A dressing plate for a toy rover's upper deck, which also has the flagpole standing on it. Datum: plate centre, deck surface at z 0, x to the tail, y outward.

The deck has ribbed sockets for 3 mm pegs, 3.5 deep, at x,y = -12,0 and 6,0. The flagpole stands at 13.8,2. Its 4.1 mm foot must rest at z 2.0, and below that a 3 mm peg, 5.5 long, goes on down into the deck. The deck, not this plate, should hold the pole.

There's flat deck from x -17 to 18. Outward it ends at y 5.4, and the side panel's top carries on from there, 0.1 lower. A round table edge comes in to y -6.3 near x -2.5, and a turning launcher sweeps over at z 3.7. It gets handled, nothing more. Dry use, 50,000 per year.

The flagpole fixes the thickness: its foot rests at 2 mm, so the plate is 2 mm thick. At 33 × 12 mm it fills the flat deck, laps 0.6 mm past its outer edge, 0.1 mm above the side panel, and stays 0.3 mm off the round table. It is a simple ABS moulding, parted at its underside, with two 3 mm pegs below for the deck's sockets.

The top has three stepped louvres, down to 0.75 mm deep, and a large mock screw head that stands 0.6 mm proud, well below the launcher. The deepest louvre runs under the flagpole, so a 4.6 mm disc brings the surface there back to the full 2 mm and gives the foot a level seat. The hole through it is 3.2 mm, a loose fit on the 3 mm peg, so the pole is gripped only by the deck and the two pieces cannot fight over its position.

CAD program (build123d, mm):

```python
"""Flag plate."""

import functools
import math
from build123d import *

PEG = 3
PEG_LENGTH = 3.5
LEAD_IN = 0.3
PLAY = 0.2
PLATE, PLATE_L, PLATE_W, PLATE_T = (28, 16), 33, 12, 2
PLATE_PEGS = [(-12, 0), (6, 0)]
FLAG = (41.8, 18)


def level(z):
    return Plane.XY.offset(z)


def outline(corners, r=0):
    """A polygon; a corner's third number is its own radius."""
    with BuildSketch() as sketch:
        Polygon(*[c[:2] for c in corners], align=None)
        for c in corners:
            if radius := c[2] if len(c) > 2 else r:
                fillet(sketch.vertices().sort_by_distance((*c[:2], 0))[0], radius)
    return sketch.sketch


def rect(u0, u1, v0, v1, r=0):
    return outline([(u0, v0), (u1, v0), (u1, v1), (u0, v1)], r)


def centred(u, v, r=0):
    return rect(-u, u, -v, v, r)


def discs(d, *centres):
    with BuildSketch() as sketch:
        with Locations(*(centres or [(0, 0)])):
            Circle(d / 2)
    return sketch.sketch


def prism(plane, sketch, height, taper=0, edge=0):
    """The sketch drawn out from the plane (backward if negative), narrowing by the taper, its far edge rounded."""
    with BuildPart() as part:
        extrude(sketch, abs(height), dir=(0, 0, 1))
        if taper:
            add([solid.draft(solid.faces().sort_by(Axis.Z)[1:-1], Plane.XY, taper) for solid in part.solids()], mode=Mode.REPLACE)
        if edge:
            fillet(part.edges().group_by(Axis.Z)[-1], edge)
    return plane.location * (part.part if height > 0 else part.part.mirror(Plane.XY))


def pad(*args, **kwargs):
    add(prism(*args, **kwargs))


def pocket(*args, **kwargs):
    add(prism(*args, **kwargs), mode=Mode.SUBTRACT)


def revolved(plane, profile):
    """A profile of (radius, height) revolved about the plane's normal."""
    with BuildPart() as part:
        revolve(Plane.XZ * outline(profile), Axis.Z)
    return plane.location * part.part


def turned(plane, profile, places=((0, 0),), mode=Mode.ADD):
    shape = revolved(Plane.XY, profile)
    add([plane.location * Pos(*at) * shape for at in places], mode=mode)


def pegs(plane, places, length, d=PEG):
    lead = math.copysign(LEAD_IN, length)
    turned(plane, [(0, 0), (d / 2, 0), (d / 2, length - lead), (d / 2 - LEAD_IN, length), (0, length)], places)


def bores(plane, places, depth, d, lead_in=LEAD_IN):
    lead = math.copysign(lead_in, depth)
    turned(plane, [(0, 0), (d / 2 + lead_in, 0), (d / 2, lead), (d / 2, depth), (0, depth)], places, Mode.SUBTRACT)


def rivets(plane, places, d, height):
    turned(plane, [(0, -0.2), (d / 2, -0.2), (d / 2, height, min(height, 0.45 * d)), (0, height)], places)


@functools.cache
def make_deck_plate():
    with BuildPart() as plate:
        pad(Plane.XY, centred(PLATE_L / 2, PLATE_W / 2, 1), PLATE_T, 3, 0.3)
        for x0, x1, depth in ((-8, -2.6, 0.25), (-2.6, 4.6, 0.5), (4.6, 10, 0.75)):  # stepped louvres
            pocket(level(PLATE_T), outline([(x0, -4), (14.4, -4), (14.4, 2.7), (x0 + 4.8, 2.7)]), -depth)
        rivets(level(PLATE_T), [(-12.9, 0.6)], 3.6, 0.6)
        for u, v in ((2, 0.2), (0.2, 2)):
            pocket(level(PLATE_T + 0.3), rect(-12.9 - u, -12.9 + u, 0.6 - v, 0.6 + v), 1)
        pegs(Plane.XY, PLATE_PEGS, -PEG_LENGTH)
    return plate.part


at = (FLAG[0] - PLATE[0], FLAG[1] - PLATE[1])
with BuildPart() as plate:
    mirror(make_deck_plate(), Plane.XZ)
    pad(Plane.XY, discs(4.6, at), PLATE_T)
    bores(level(PLATE_T), [at], -PLATE_T, PEG + PLAY, 0.1)

result = plate.part
```
